Cover the computer, network switch and safety controller of a tow tractor, which stand on a steel tray between driver and mast.

- The tray is 660 mm wide. M5 threads lie 319 mm either side of the cover's centre across the tractor, and 100 mm ahead of and behind it.
- The units rise 85 mm above the tray; plugs and cable bundles over them need up to 130 mm. In plan they fill 562 × 246 mm, and beside the key switch they end 265 mm from the centre.
- Keep the outside within 660 × 330 × 200 mm.
- Warm air comes up through the tray and must leave at the rear.
- A key switch for a 22 mm hole sits in the left end wall, 40 mm behind the centre and 43 mm above the tray, and reaches 36 mm in from the wall's outside. It is the only load, with the hand that turns it.
- A rubber bung closes a 12 mm hole in the same wall, 48 mm ahead of the centre and 59 mm above the tray.
- Indoor dust, no rain.
- 150 covers a year, lifted off for service.

A large, shallow, unloaded cover at 150 a year suits vacuum forming: one simple tool, and ABS sheet that withstands knocks. I start from 6 mm sheet. Forming stretches the 0.21 m² within the rim to about 0.43 m², which leaves a wall of about 3 mm on average.

The dome is 612 × 276 mm at its foot and 164 mm high, which leaves about 30 mm over the cables. Its walls lean 4° so that it leaves the tool, and its upper edges have a 48 mm radius, so the sheet doesn't thin at sharp corners. A flat rim, 660 × 316 mm, takes the four screws through 5.5 mm holes.

Trimming and drilling follow. Two rows of nineteen 10 mm holes in the rear shoulder, high up where warm air gathers, give about 3,000 mm² of outlet. The left end wall has a 22.5 mm hole for the key switch, and a 12 mm hole for a bung. The switch's inner end clears the units by just over 1 mm.

The part in FreeCAD (millimetres):

```python
"""Computer housing. The origin is the cover's centre on the tray, +x the tractor's left, +y its rear.

HOUSING_Y, KEY_AT and BUNG_AT are places on the tractor: y from its bumper's face, z from the floor, like the heights of deck and tray.
"""

import FreeCAD as App
import Part
from FreeCAD import Vector
from math import radians, tan


def corners(dx, dy, centre=(0, 0)):
    return [(centre[0] + i * dx, centre[1] + j * dy) for j in SIDES for i in SIDES]


def shifted(spots, by):
    return [(x + by[0], y + by[1]) for x, y in spots]


SIDES = (1, -1)
CLEAR = {3: 3.4, 4: 4.5, 5: 5.5, 6: 6.6, 8: 9, 10: 11, 12: 13.5, 16: 17.5}  # ISO 273 medium
TOP_Z = 836
TOP_T = 12
DECK_Z = TOP_Z + TOP_T
TRAY_T = 6
TRAY_Z = DECK_Z + TRAY_T
HOUSING, HOUSING_Y, HOUSING_R, HOUSING_WALL, DRAFT = (612, 276, 164), 830, 48, 3, 4
HOUSING_RIM = (660, 316)
HOUSING_SCREWS = corners(319, 100, (0, HOUSING_Y))
KEY_AT, BUNG_AT, BUNG_D = (870, 897), (782, 913), 12
VENT_D, VENTS, VENT_ROWS = 10, [(x, 0) for x in range(-225, 226, 25)], (20, 50)  # let out the warm air that comes up through the tray
MIDDLE = [(0, 0)]


def rods(spots, d, start, end, plane=App.Placement()):
    """Cylinders square to a plane: holes when subtracted, bosses when added."""
    low = min(start, end)
    normal = plane.Rotation.multVec(Vector(0, 0, 1))
    return [Part.makeCylinder(d / 2, abs(end - start), plane.multVec(Vector(u, v, low)), normal) for u, v in spots]


def housing_body(wall=0, rim=HOUSING_RIM):
    """The computer housing's dome on a slab, one wall inside its skin."""
    length, width, height = HOUSING
    x, y, z = length / 2 - wall, width / 2 - wall, height - wall
    inset = z * tan(radians(DRAFT))
    # a wedge narrows along its y, so stand it up
    dome = Part.makeWedge(-x, 0, -y, -y + inset, -x + inset, x, z, y, y - inset, x - inset)
    dome.rotate(Vector(0, 0, 0), Vector(1, 0, 0), 90)
    dome = dome.makeFillet(HOUSING_R - wall, [e for e in dome.Edges if e.CenterOfMass.z > 1])

    top = HOUSING_WALL - wall
    slab = Part.makeBox(rim[0], rim[1], 20, Vector(-rim[0] / 2, -rim[1] / 2, top - 20))
    body = dome.fuse(slab).removeSplitter()
    foot = [
        e for e in body.Edges
        if all(abs(v.Z - top) < 0.01 for v in e.Vertexes)
        and abs(e.CenterOfMass.x) < rim[0] / 2 - 1
        and abs(e.CenterOfMass.y) < rim[1] / 2 - 1
    ]
    return body.makeFillet(4 + wall, foot)


def end_wall(at):
    """The housing's end wall at (y, z), z outward."""
    z = at[1] - TRAY_Z
    return App.Placement(
        Vector(HOUSING[0] / 2 - z * tan(radians(DRAFT)), at[0] - HOUSING_Y, z),
        App.Rotation(Vector(0, 1, 0), 90 - DRAFT),
    )


def vent_plane(angle):
    """Through the axis of the housing's rear shoulder, z outward at an angle above the level."""
    z = HOUSING[2] - HOUSING_R
    return App.Placement(
        Vector(0, HOUSING[1] / 2 - z * tan(radians(DRAFT)) - HOUSING_R, z),
        App.Rotation(Vector(1, 0, 0), angle - 90),
    )


part = housing_body()
part = part.cut(housing_body(HOUSING_WALL, (HOUSING_RIM[0] + 20, HOUSING_RIM[1] + 20)))

holes = rods(shifted(HOUSING_SCREWS, (0, -HOUSING_Y)), CLEAR[5], -1, 10)
holes += rods(MIDDLE, 22.5, -8, 2, end_wall(KEY_AT))  # IEC 60947 22 mm hole
holes += rods(MIDDLE, BUNG_D, -8, 2, end_wall(BUNG_AT))
for angle in VENT_ROWS:
    holes += rods(VENTS, VENT_D, HOUSING_R - 10, HOUSING_R + 5, vent_plane(angle))

result = part.cut(holes).removeSplitter()
Part.show(result)
```
